A mask aligner looks at its mask through two upright microscopes, left and right. The body joins camera, nosepiece and focusing stage, and one design must serve both sides.

Datum: the nosepiece's axis and its seat, z up. The nosepiece hangs below on an M12 x 0.75 stud, 6 mm long, and is 66 mm in diameter. Its 12 mm light path lies 18 mm from its axis, toward the other microscope. On this line, 76 mm up, sits a camera, 29 mm square, with a male C-mount thread 4 mm long. The two light paths come within 34 mm of each other at the limit switches, and within 31 mm at the hard stops behind them.

The focusing stage has an upright moving face with M3 threads, 6 mm deep, at x = ±8, z = 12 and 44. Its fixed base lies 8 mm behind that face and reaches down behind the nosepiece. The stage lifts 30 N; camera, nosepiece and objectives weigh 0.67 kg. Clean room, 100 a year.

Camera and objective must stay in line while the stage moves them, so I make the body one solid block of 6061-T6, 53 x 56 x 76 mm, milled and black anodised. A straight 14 mm bore clears the 12 mm light path.

The threads alone don't set the angle at which nosepiece and camera stop. The nosepiece's light path must meet the bore within 1 mm, which is 3 degrees at 18 mm, and the camera must stand square. So each gets a steel shim ring under its seat, ground and at last lapped to fit at assembly: 0.02 mm turns it by about 10 degrees, and 3 degrees are 0.006 mm. A full turn is 0.8 mm, so a ring that starts 1 mm thick reaches every angle. It leaves the nosepiece at least 5 mm of thread and the camera 3 mm, and focusing makes up for its height. The nosepiece's ring is at most 22 mm wide, to stay out of the light.

The 56 mm depth puts the nosepiece's axis 28 mm from the stage's face. Its 33 mm radius then clears the fixed base by 28 + 8 − 33 = 3 mm. Front and back are alike, so the block turned half round fits the other side.

Toward the other microscope it ends 15 mm from the light path, at x = -33. That covers the camera's 14.5 mm and leaves 34 − 30 = 4 mm between the bodies at the limit switches, and 31 − 30 = 1 mm at the hard stops. With 16 mm, two bodies would need 2 x 16 = 32 mm there and collide by 1 mm.

Four M3 x 60 screws pass through the whole depth and take 4 mm of the stage's threads. Their long holes are gun-drilled.

The block weighs about 0.56 kg. With 0.67 kg on it the stage lifts 1.23 x 9.81 = 12 N of its 30 N.

The part in OpenSCAD (millimetres):

```openscad
// Scope body.

$fn = 96;
eps = 0.01;

M3_CLEARANCE = 3.4;
PIEZO_HOLES = [8, 16];  // half the spacing, across and up the stage's face
C_MOUNT = 25.4;
NOSEPIECE_THREAD = 12;
C_PITCH = 0.794;
FINE_PITCH = 0.75;
SCOPE_BODY = [[-33, 20], [-28, 28], [0, 76]];  // from, to along each axis; two bodies pass 1 mm apart at the hard stops
SCOPE_DROP = 28;
NOSEPIECE_R = 18;
SCOPE_BORE = 14;
CORNER_R = 3;

height = SCOPE_BODY[2][1] - SCOPE_BODY[2][0];
depth = SCOPE_BODY[1][1] - SCOPE_BODY[1][0];

// A box, with its edges along z rounded.
module block(span, radius) {
    translate([span[0][0], span[1][0], span[2][0]])
        linear_extrude(span[2][1] - span[2][0])
            offset(radius) offset(delta = -radius)
                square([span[0][1] - span[0][0], span[1][1] - span[1][0]]);
}

// The camera's bore and C-mount thread, down from the top face. A shim ring sets the camera's angle.
module camera_port() {
    translate([-NOSEPIECE_R, 0, SCOPE_BODY[2][1]]) {
        translate([0, 0, -height - eps])
            cylinder(d = SCOPE_BORE, h = height + 2 * eps);
        translate([0, 0, -5.5])
            cylinder(d = C_MOUNT, h = 5.5 + eps);
        translate([0, 0, -7])
            cylinder(d = round((C_MOUNT - C_PITCH) * 10) / 10, h = 7 + eps);
    }
}

// The nosepiece's thread, up from the bottom face. A shim ring sets the nosepiece's angle.
module nosepiece_port() {
    translate([0, 0, -eps]) {
        cylinder(d = NOSEPIECE_THREAD, h = 8 + eps);
        cylinder(d = NOSEPIECE_THREAD - FINE_PITCH, h = 9.5 + eps);
    }
}

// Clearance holes for the screws that hold the body on the focusing stage.
module scope_body_screws() {
    for (x = [-1, 1] * PIEZO_HOLES[0], z = [-1, 1] * PIEZO_HOLES[1])
        translate([x, 0, SCOPE_DROP + z])
            rotate([90, 0, 0])
                cylinder(d = M3_CLEARANCE, h = depth + 2 * eps, center = true);
}

difference() {
    block(SCOPE_BODY, CORNER_R);
    camera_port();
    nosepiece_port();
    scope_body_screws();
}
```
